- One of two landing skids of a 13 g toy quadcopter, the one on +x. Datum: craft centre, floor at z = 0, nose toward -y, millimetres.
- It holds the flat underside of the craft at z = 5.0.
- It fits two round wells in that underside, at x = 9.3, y = ±9.3. Each is 2.6 in diameter, flared to 2.9 at the mouth over the first 0.3, then straight up to 2.6 deep and barely narrower above. Screw heads close the wells at z = 12.1.
- The pair should stand at least 25 apart at the floor, for stability.
- It may take a whole fall of 1 m alone: 0.13 J.
- A child pulls it off and pushes it back, without tools. It must not drop off in flight.
- We need 200,000 a year, from tools without side cores.

A skid that lands hard should bend and return, so I chose a polyurethane elastomer of about 95 Shore A. PA6 would not return from the 1 m fall. The two legs have about 22 mm³ between collars and rail, and conditioned PA6 gives back about 0.8 mJ/mm³ at its yield (45 MPa, with a modulus of 1200 MPa). Even if stressed evenly throughout, they would store less than 0.02 J of the 0.13 J, and stay bent. Legs of the elastomer can fold up, by 3.8 mm at most, until the collars land, and spring back. The collars are 1.2 mm high and pass the rest of the blow to the craft's underside, which lands bare with the skids off. The other skid meets the same fall, so I ask its designer for the same elastomer. The rail is 1.3 mm square and 27.9 mm long, at x = 15.1, with its middle cranked inward by 1.3 mm. Two sloping legs, 1.5 mm wide, join it to collars that bear on the craft's underside.

The pegs settle how it holds. Each is 5.2 mm long and 2.5 mm thick at the root, so it enters the well freely. Three thin ribs at the root reach 2.76 mm across, and the well squeezes them by 0.16 mm. In PA6 I would expect 3 to 9 N of hold a peg. The elastomer will hold with less, and must be tested; the skid itself weighs under 0.002 N.

A landing pushes the rail upward and tips the peg's end inboard. That side is upright but for draft, and bears on the well. The outboard side tapers, so a pull on the rail the other way rocks the peg out.

The model, in build123d:

```python
"""Left skid, moulded in polyurethane elastomer of about 95 Shore A."""

from functools import cache
from build123d import *

WIDTH = 70
BOARD_Z = 14.1
SCREW_XY = 9.3
FOOT_Z = 5.0
WELL_D = 2.6
RIM_EDGE_R = 0.25
RAIL_X, RAIL_W, RAIL_H = 15.1, 1.3, 1.3
RAIL_FOOT_Y, RAIL_TOE_Y, RAIL_HEEL_Y = 11.2, -15.5, 12.4
CRANK, CRANK_FROM, CRANK_TO = 1.3, 4.5, 6.7
SKID_LEG_W, SKID_COLLAR_D, SKID_COLLAR_H = 1.5, 3.6, 1.2
SKID_SLOPE = [(SCREW_XY + 0.4, FOOT_Z - SKID_COLLAR_H + 0.05), (RAIL_X - 0.7, 0.05)]  # underside of a leg: x, height
PEG_D, PEG_TIP_D, PEG_L = WELL_D - 0.1, WELL_D - 0.6, 2 * WELL_D  # tapered, so that a pull on the rail rocks it out
PEG_LEAN = 0.2  # the tip stands inboard, where it bears on the well in a landing
PEG_GRIP_D, PEG_RIB_W, PEG_RIB_L = WELL_D + 0.16, 0.25, 0.8  # three thin ribs, squeezed in the well; their hold in the elastomer is to be tested
OUT = (Align.MIN, Align.CENTER, Align.MIN)


def turned(points):
    """The solid that a profile of (radius, height) sweeps about z."""
    with BuildPart() as solid:
        with BuildSketch(Plane.XZ):
            with BuildLine():
                Polyline(points, close=True)
            make_face()
        revolve()
    return solid.part


def slab(points, width):
    """A profile of (x, height), extruded to both sides along y."""
    with BuildPart() as solid:
        with BuildSketch(Plane.XZ):
            with BuildLine():
                Polyline(points, close=True)
            make_face()
        extrude(amount=width / 2, both=True)
    return solid.part


def prism(points, z, height, taper=0):
    """A plan outline, given anticlockwise, that rises from z."""
    with BuildPart() as solid:
        with BuildSketch(Plane.XY.offset(z)):
            with BuildLine():
                Polyline(points, close=True)
            make_face()
        extrude(amount=height, taper=taper)
    return solid.part


def skid_peg():
    """A peg with a chamfered tip. Its inboard side, on -x, has only the mould's draft; the taper is on the outboard side."""
    with BuildPart() as peg:
        for lean, height, diameter in ((0, 0, PEG_D), (PEG_LEAN, PEG_L - 0.3, PEG_TIP_D), (PEG_LEAN, PEG_L, PEG_TIP_D - 0.6)):
            with BuildSketch(Plane.XY.offset(FOOT_Z + height)), Locations((-lean, 0)):
                Circle(diameter / 2)
        loft(ruled=True)
    return peg.part


def peg_rib():
    """A thin rib at the root of a skid's peg, with a lead-in on top."""
    root, crest, top_z = PEG_TIP_D / 2, PEG_GRIP_D / 2, FOOT_Z + PEG_RIB_L
    with BuildPart() as rib:
        add(turned([(root, FOOT_Z), (crest, FOOT_Z), (crest, top_z), (root, top_z + 0.6)]))
        Box(PEG_D, PEG_RIB_W, BOARD_Z, align=OUT, mode=Mode.INTERSECT)
    return rib.part


def skid(side):
    """A cranked rail with a toe, and two legs whose ribbed pegs go into the screw wells. side is 1 on +x, and -1 on -x."""
    (x0, z0), (x1, z1) = SKID_SLOPE
    rail = [(RAIL_X, RAIL_TOE_Y), (RAIL_X, -CRANK_TO), (RAIL_X - CRANK, -CRANK_FROM), (RAIL_X - CRANK, CRANK_FROM), (RAIL_X, CRANK_TO), (RAIL_X, RAIL_HEEL_Y)]
    with BuildPart() as legs:
        add(slab([(SCREW_XY, z0), (x0, z0), (x1, z1), (RAIL_X + 0.3, z1), (RAIL_X + 0.3, RAIL_H - 0.1),
                  (SCREW_XY + SKID_COLLAR_D / 2 - 0.1, FOOT_Z - 0.1), (SCREW_XY, FOOT_Z - 0.1)], WIDTH))
        with BuildSketch():
            for way in (1, -1):
                ends = [(SCREW_XY, way * SCREW_XY), (RAIL_X + 0.5, way * RAIL_FOOT_Y)]
                Polygon(*[(x, y - SKID_LEG_W / 2) for x, y in ends], *[(x, y + SKID_LEG_W / 2) for x, y in reversed(ends)], align=None)
        extrude(amount=FOOT_Z, mode=Mode.INTERSECT)
    with BuildPart() as whole:
        add(prism([(x + RAIL_W / 2, y) for x, y in rail] + [(x - RAIL_W / 2, y) for x, y in reversed(rail)], 0, RAIL_H))
        fillet(whole.edges().group_by(Axis.Z)[-1], RIM_EDGE_R)
        add(legs.part)
        with Locations((SCREW_XY, SCREW_XY, 0), (SCREW_XY, -SCREW_XY, 0)):
            add(turned([(0, FOOT_Z - SKID_COLLAR_H), (SKID_COLLAR_D / 2, FOOT_Z - SKID_COLLAR_H), (SKID_COLLAR_D / 2 - 0.03, FOOT_Z), (0, FOOT_Z)]))
            add(skid_peg())
            with PolarLocations(0, 3):
                add(peg_rib())
        if side < 0:
            mirror(about=Plane.YZ, mode=Mode.REPLACE)
    return whole.part


@cache
def make_left_skid():
    return skid(1)


result = make_left_skid()
```
